A tap's lever rocks and turns its valve through this piece. The datum is the rocking axis, a 4 mm hardened dowel along y, fixed in this piece and free in plastic ears 11.2 mm apart. The piece stands upright when shut and tilts 23° to the rear when open. Both ends of the tilt must stop on flat faces level with the axis, from 5.6 to about 10 mm in front and behind, in a slot 11.4 mm wide. Below, it moves a slider 4.8 mm through a 5 x 6.4 mm socket, 10 to 18.5 mm down. Above, the lever's socket runs from 8 to 21.5 mm up; it is 9.1 mm square at the top and widens downwards by 1.5° a side. An M5 grub screw bears on the front at 13 mm. The lever applies up to 10 N m, in tilt or in twist. 60,000 a year.

A zinc die casting forms square, stops and toe together, parted in its middle plane and nickel plated.

The toe's arm follows from the travel: 4.8 / (2 sin 11.5°) = 12 mm. Its end is 5 mm round and 5 mm wide.

Two wings, 9.5 mm long and 4.5 mm thick, make the stops. The rear one is set at 23°, so each lands flat. At the wing's tip 10 N m gives 1,050 N, and about 137 MPa where the wing meets the square.

The square is 9 mm at the top and tapers with the socket. Twist gives roughly 53 MPa at the socket's mouth, before the core is counted. That core, 3.6 mm wide and 16 mm deep, thins the casting. It sits 1 mm to the rear, leaving about 3.6 mm of metal under the grub screw's notch.

The pin's seat is reamed to 3.98 mm, so the dowel is tight here and turns in the ears.

The model, in OpenSCAD:

```openscad
// Stem.

$fn = 96;

LIFT = 23;
PLUG_Z = 13;
BOSS_Z = 8;
DRAFT = 0.6;
ZINC_IN = 1.5;
PLAY = 0.2;  // between moulded pieces
THROAT = 11.2;
PIN_SEAT = 3.98;
STEM = 9;
STEM_TOP = 21.5;
STEM_BOSS = 8;
STEM_BORE = 3.6;
STEM_BORE_X = 1;  // off centre, to leave a thick wall under the grub screw
STEM_BORE_L = 16;
NOTCH_X = 4.2;
NOTCH_H = 5.6;
WING_X = 9.5;
WING_T = 4.5;
ARM = 12;  // the toe bears on the flats of the fork, clear of its corners
TOE_D = 5;
LEG_T = 5;
LEG_NECK = 3.8;

eps = 0.01;

// How far a drafted wall moves over its height.
function lean(height, angle) = height * tan(angle);

// Half the stem's tapered square, z above the pivot.
function stem_half(z) = STEM / 2 + lean(STEM_TOP - z, ZINC_IN);

hip = stem_half(0);

// Extrude a convex XZ profile to both sides of the parting plane, with draft.
module drafted(amount) {
    rotate([90, 0, 0])
        hull() {
            linear_extrude(eps, center = true) children();
            for (side = [-1, 1])
                translate([0, 0, side * (amount - eps / 2)])
                    linear_extrude(eps, center = true)
                        offset(delta = -lean(amount, DRAFT)) children();
        }
}

module shank() {
    drafted(hip + 0.2)
        polygon([[-hip, 0], [hip, 0], [STEM / 2, STEM_TOP], [-STEM / 2, STEM_TOP]]);
    drafted(hip + 0.2) circle(hip - 0.1);
}

// seat for the grub screw, widening outwards from the parting plane
module grub_seat() {
    depth = hip + 1;
    flare = 2 * lean(depth, DRAFT);
    translate([-NOTCH_X - 1, 0, PLUG_Z])
        rotate([90, 0, 0])
            for (side = [0, 1])
                mirror([0, 0, side])
                    hull() {
                        linear_extrude(eps, center = true)
                            square([2, NOTCH_H], center = true);
                        translate([0, 0, depth])
                            linear_extrude(eps)
                                square([2 + flare, NOTCH_H + flare], center = true);
                    }
}

module wing(angle, side) {
    drafted(hip + 0.2)
        rotate(angle)
            translate([side * WING_X / 2, WING_T / 2])
                offset(r = 0.6) offset(delta = -0.6)
                    square([WING_X, WING_T], center = true);
}

// the stem's taper, seen from the side
module side_taper() {
    foot = stem_half(-hip);
    rotate([90, 0, 90])
        linear_extrude(4 * WING_X, center = true)
            polygon([[-foot, -hip], [foot, -hip], [STEM / 2, STEM_TOP], [-STEM / 2, STEM_TOP]]);
}

// the square's corners clear the socket's
module corner_relief() {
    corners = [for (z = [STEM_TOP, BOSS_Z - 0.3]) [sqrt(2) * stem_half(z) - 0.4, z]];
    rotate_extrude()
        polygon(concat(corners, [[WING_X, BOSS_Z - 0.3], [WING_X, STEM_TOP]]));
}

// leg and toe
module leg() {
    drafted(LEG_T / 2)
        rotate(LIFT / 2)
            polygon([[hip, 0], [-hip, 0], [-LEG_NECK / 2, 2 - ARM], [LEG_NECK / 2, 2 - ARM]]);
    drafted(LEG_T / 2)
        rotate(LIFT / 2)
            translate([0, -ARM]) circle(d = TOE_D);
}

// cored from the top, so that the square stays a closed section
module bore() {
    translate([STEM_BORE_X, 0, STEM_TOP - STEM_BORE_L])
        cylinder(
            h = STEM_BORE_L + eps,
            r1 = STEM_BORE / 2 - lean(STEM_BORE_L, ZINC_IN),
            r2 = STEM_BORE / 2 + lean(eps, ZINC_IN)
        );
}

// Origin: the pivot, with the water shut. The front wing then lies on the holder; the rear wing does at full lift.
module stem_casting() {
    difference() {
        union() {
            difference() {
                intersection() {
                    union() {
                        difference() {
                            shank();
                            grub_seat();
                        }
                        wing(0, -1);
                        wing(LIFT, 1);
                    }
                    side_taper();
                }
                corner_relief();
            }
            drafted((THROAT - PLAY) / 2) circle(d = STEM_BOSS);
            leg();
        }
        bore();
    }
}

module stem() {
    difference() {
        stem_casting();
        rotate([90, 0, 0])
            cylinder(h = 2 * THROAT, d = PIN_SEAT, center = true);
    }
}

stem();
```
